- Lower half of a small tilting camera head on a quadcopter; it turns by hand from level to 90° down. 100,000 a year.
- Datum: tilt axis, x forward with the head level.
- The upper half meets it in the plane of the axis. Two 1.4 × 5 screws come down at y = ±6.6 from heads 1.4 above the plane, through sockets 3.2 wide and 0.4 deep.
- Bearings: U-shaped seats 4.2 wide in two cheeks, inner faces at ±11, with room out to ±14. An O-ring, 4 inside and 1.0 thick, goes on each side and must be squeezed to 0.8.
- Camera: block 8 × 8 × 4 with its back at x = 3, and a 6.0 lens barrel to x = 12.2. It must look straight ahead, and is glued into this half. Its 6 mm wide flex leaves at the rear.
- The housing's front wall is 9.8 behind the axis, and the body shell over the head is 8.3 above it.
- The shop's moulds have no side slides.

Splitting the head through its tilt axis gives each half an open half-round for the lens and half of each trunnion, and all of these leave a straight-opening mould. It is ABS with 1.2 mm walls.

The sides stand at ±10.2, which leaves 0.8 mm to the cheeks for the O-rings. The trunnions are 4.0 mm across and end at ±13.2. The back is rounded to 8 mm about the axis, and the flat underside runs only 2.2 mm forward before it slopes up at 22°. Nothing that swings rearward then reaches more than 8.3 mm, clear of the housing. As the head tilts down, its back swings up under the body shell with 0.3 mm to spare.

A forked rib with an 8.1 mm gap squares the camera's block, and a second rib stands 0.1 behind its back. Only the glue keeps it from sliding forward. A 6.6 mm slot at the rear lets the flex out. The two screw bosses end in 3.0 mm spigots, 0.4 high, which line up the halves; the screws reach 3.6 mm below the joint.

The model, in CadQuery:

```python
"""Head lower."""

import math
import cadquery as cq

WALL = 1.2
THIN_WALL = 1.0
DRAFT = 0.7
SCREW_PILOT = 1.1
MID_SCREW = 5
PILOT_SPARE = 0.6
BOSS_D, SPIGOT_D, SPIGOT = 3.1, 3, 0.8
FRONT_CAMERA = 8
CAMERA_PLAY = 0.1
TRUNNION_D = 4
TRUNNION_END = 13.2
HEAD_R, HEAD_HALF, HEAD_FRONT, HEAD_CORNER, HEAD_FLAT, HEAD_SLOPE = 8, 10.2, 12.3, 5, 2.2, 22
HEAD_SCREW_Y, HEAD_SCREW_SEAT, HEAD_LENS_D, CAMERA_BACK = 6.6, 1.4, 6, 3


def tan(degrees):
    return math.tan(math.radians(degrees))


def pair(x, y):
    return [(x, y), (x, -y)]


def bosses(z0, z1, d):
    """Drafted bosses or core pins at both screws, that grow from z0 and are d across at their free end z1."""
    height = abs(z1 - z0)
    cone = cq.Solid.makeCone(
        d / 2 + height * tan(DRAFT), d / 2, height, cq.Vector(0, 0, z0), cq.Vector(0, 0, z1 - z0)
    )
    return cq.Workplane("XY").pushPoints(pair(0, HEAD_SCREW_Y)).eachpoint(cone)


def rib(x, y0, y1, z0, z1, thickness=THIN_WALL):
    """A drafted rib across the body from y0 to y1 that grows from z0 to its free edge z1."""
    spread = 2 * (z1 - z0) * tan(DRAFT)
    return (
        cq.Workplane("XY", origin=(x, (y0 + y1) / 2, z0))
        .rect(thickness + spread, abs(y1 - y0) + spread)
        .extrude(z1 - z0, taper=DRAFT)
    )


def head_plan(inset, z):
    """The head seen from above, with every side moved inward."""
    return (
        cq.Sketch()
        .push([((HEAD_FRONT - HEAD_R - 2) / 2, 0)])
        .rect(HEAD_FRONT + HEAD_R + 2 - 2 * inset, 2 * (HEAD_HALF - inset))
        .reset()
        .vertices(">X")
        .fillet(HEAD_CORNER - inset)
        .moved(cq.Location(cq.Vector(0, 0, z)))
    )


def head_body(inset=0):
    """The lower half of the camera head, about its tilt axis."""
    radius, top, bottom = HEAD_R - inset, 1 if inset else 0, -HEAD_R - 1
    chin = HEAD_FLAT - inset * tan(HEAD_SLOPE / 2)
    front = HEAD_FRONT + 2 - inset
    side = (
        cq.Workplane("XZ")
        .moveTo(-radius, 0)
        .threePointArc((-radius * math.sqrt(0.5), -radius * math.sqrt(0.5)), (0, -radius))
        .lineTo(chin, -radius)
        .lineTo(front, -radius + (front - chin) * tan(HEAD_SLOPE))
        .lineTo(front, 2)
        .lineTo(-radius, 2)
        .close()
        .extrude(HEAD_HALF + 1, both=True)
    )
    plan = (
        cq.Workplane("XY")
        .placeSketch(head_plan(inset, top), head_plan(inset + (top - bottom) * tan(DRAFT), bottom))
        .loft()
    )
    return side.intersect(plan)


def head_openings():
    """Half of the lens window, and the slot for the flex."""
    window = cq.Workplane("YZ", origin=(HEAD_FRONT - 2, 0, 0)).circle(HEAD_LENS_D / 2 + 0.05).extrude(3)
    slot = cq.Workplane("XY", origin=(-HEAD_R + 0.75, 0, 1)).rect(3.5, 6.6).extrude(-3.5, taper=2)
    return window, slot


def trunnion_halves():
    return (
        cq.Workplane("XZ", origin=(0, -HEAD_HALF + 0.6, 0))
        .moveTo(-TRUNNION_D / 2, 0)
        .threePointArc((0, -TRUNNION_D / 2), (TRUNNION_D / 2, 0))
        .close()
        .extrude(TRUNNION_END - HEAD_HALF + 0.6)
        .mirror("XZ", (0, 0, 0), union=True)
    )


def head_half(boss_d):
    """What both halves of the head share: shell, screw bosses, camera seat and half of each trunnion."""
    room = head_body(WALL).cut(bosses(-HEAD_R, 0, boss_d))
    for _, y in pair(0, HEAD_SCREW_Y):
        room = room.cut(rib(0, y * 1.15, y * 1.5, -HEAD_R, 0, 2))
    room = room.cut(rib(CAMERA_BACK - WALL / 2 - 0.1, -3, 3, -HEAD_R, -1.5, WALL))

    # A forked rib squares the camera's block
    seat = (FRONT_CAMERA + CAMERA_PLAY) / 2
    notch = [(seat, 0.03 - seat), (seat + 0.03, -1.2), (seat + 0.6, -0.4)]
    block = (
        cq.Workplane("YZ")
        .polyline([*notch, *((-y, z) for y, z in reversed(notch))])
        .close()
        .extrude(HEAD_FRONT)
    )
    room = room.cut(rib(CAMERA_BACK + 2, -HEAD_HALF, HEAD_HALF, -HEAD_R, -0.6).cut(block))

    window, slot = head_openings()
    return head_body().union(trunnion_halves()).cut(room).cut(window).cut(slot)


result = (
    head_half(BOSS_D)
    .union(bosses(-0.5, SPIGOT / 2, SPIGOT_D))
    .cut(bosses(1, HEAD_SCREW_SEAT - MID_SCREW - PILOT_SPARE, SCREW_PILOT - 0.05))
)
```
